This blade curls a terminal's insulation barrel round the wire in a crimping applicator.

Heights at the bottom of the stroke, from the floor of the anvil's nest:
- Crimp 3.6 mm wide and 3.0 mm high at the normal setting. The barrel is 2.5 mm long, with wings 4.2 mm high.
- The anvil's nose is 3.52 mm wide, its edges 0.35 mm high. From 5 mm off centre outward, the anvil leaves 7 mm of free depth below the floor.
- The blade's top bears on a flat of a setting cam at height 53.4. Other settings move it up 0.3 mm or down 0.4 mm.
- A fixed 8 mm sleeve crosses on the centre line at height 33. A spring, 2.4 mm across and 10 mm long, stands on it and must lift the blade against the cam.
- The blade slides in a groove 16 mm wide, with 2.58 mm of depth.
- The terminal must let go on the upstroke.
- 600 a year with new applicators.

The working end decides the rest. Two arches of 0.95 mm radius, side by side, turn the wings inward, with their crowns 3.0 mm above the nest. Below them the legs open by 3 degrees, so the crimped barrel comes free, and then flare to about 10 mm across to gather wings that stand wide. The gap to the anvil's top edges is about 0.13 mm a side. The tips reach 5.5 mm below the nest, inside the 7 mm available even at the lowest setting.

The blade is 2.5 mm thick and 15.95 mm wide, free to slide. An upright slot, 8.2 mm wide and 10.2 mm long, passes the sleeve with a millimetre to spare either way. A 2.6 mm window above it holds the spring, which pushes on the window's top and so keeps the blade against its cam.

D2 at 60 HRC resists the rubbing of the wings. The profile runs straight through, so it is wire-cut from plate already hardened and ground, with no later distortion.

The part in FreeCAD (millimetres):

```python
"""Insulation crimper, at the bottom of the stroke; the floor of the anvil's nest lies at z = 37."""

import FreeCAD as App
import Part
from FreeCAD import Vector
from math import radians, sqrt, tan

TONGUE_Z = 53.5
BLADE_W = 16
THIN = 2.5
BLADE_FIT = 0.05  # side play of the blade in its groove
SCREW_Z = 70
SLEEVE_D = 8
BLADE_SPRING = 10
INS_W = 3.6
INS_H = 3
LEG_Z = 31.5
INS_DIAL = dict(z=97.5, low=6.8, step=0.1)
SETTING = 3
STRIP_Z = 37
Y = Vector(0, 1, 0)


def flat_radius(dial, k=SETTING):
    return dial["low"] + k * dial["step"]


def mirrored(half):
    return half + [(-c[0], *c[1:]) for c in reversed(half) if c[0]]


def arc(*points):
    """An arc through three points (x, z)."""
    return Part.Arc(*[Vector(x, 0, z) for x, z in points]).toShape()


def line(a, b):
    return Part.makeLine(Vector(a[0], 0, a[1]), Vector(b[0], 0, b[1]))


def plate(edges, thickness):
    return Part.Face(Part.Wire(edges)).extrude(Y * thickness)


width = INS_W
height = INS_H
top = INS_DIAL["z"] - flat_radius(INS_DIAL)
thickness = THIN

half, r = (BLADE_W - BLADE_FIT) / 2, width / 4 + 0.05
arch, throat = STRIP_Z + height - r, STRIP_Z - 1
arch_x = width / 2 - r
cusp = arch + sqrt(r**2 - arch_x**2)  # where the two arches meet

# a third number rounds that corner
corners = mirrored([(width / 2, arch), (width / 2 + (arch - throat) * tan(radians(3)), throat, 3),
                    (width / 2 + 3.2, LEG_Z, 0.6), (half - 0.8, LEG_Z, 0.6), (half - 0.8, TONGUE_Z - 8),
                    (half, TONGUE_Z - 4), (half, top, 0.5)])
edges = [line(a, b) for a, b in zip(corners, corners[1:])]
edges.append(arc((-width / 2, arch), (-arch_x, arch + r), (0, cusp)))
edges.append(arc((0, cusp), (arch_x, arch + r), (width / 2, arch)))
body = plate(edges, thickness)

for x, z, radius in (c for c in corners if len(c) == 3):
    middle = Vector(x, thickness / 2, z)
    body = body.makeFillet(radius, [e for e in body.Edges if e.CenterOfMass.distanceToPoint(middle) < 1e-4])

slot_r = (SLEEVE_D + 0.2) / 2
low, high = SCREW_Z - 1, SCREW_Z + 1
slot = plate([arc((-slot_r, low), (0, low - slot_r), (slot_r, low)),
              line((slot_r, low), (slot_r, high)),
              arc((slot_r, high), (0, high + slot_r), (-slot_r, high)),
              line((-slot_r, high), (-slot_r, low))], thickness)
spring = Part.makeBox(2.6, thickness, SLEEVE_D / 2 + BLADE_SPRING, Vector(-1.3, 0, SCREW_Z))

result = body.cut(slot).cut(spring).removeSplitter()
Part.show(result)
```
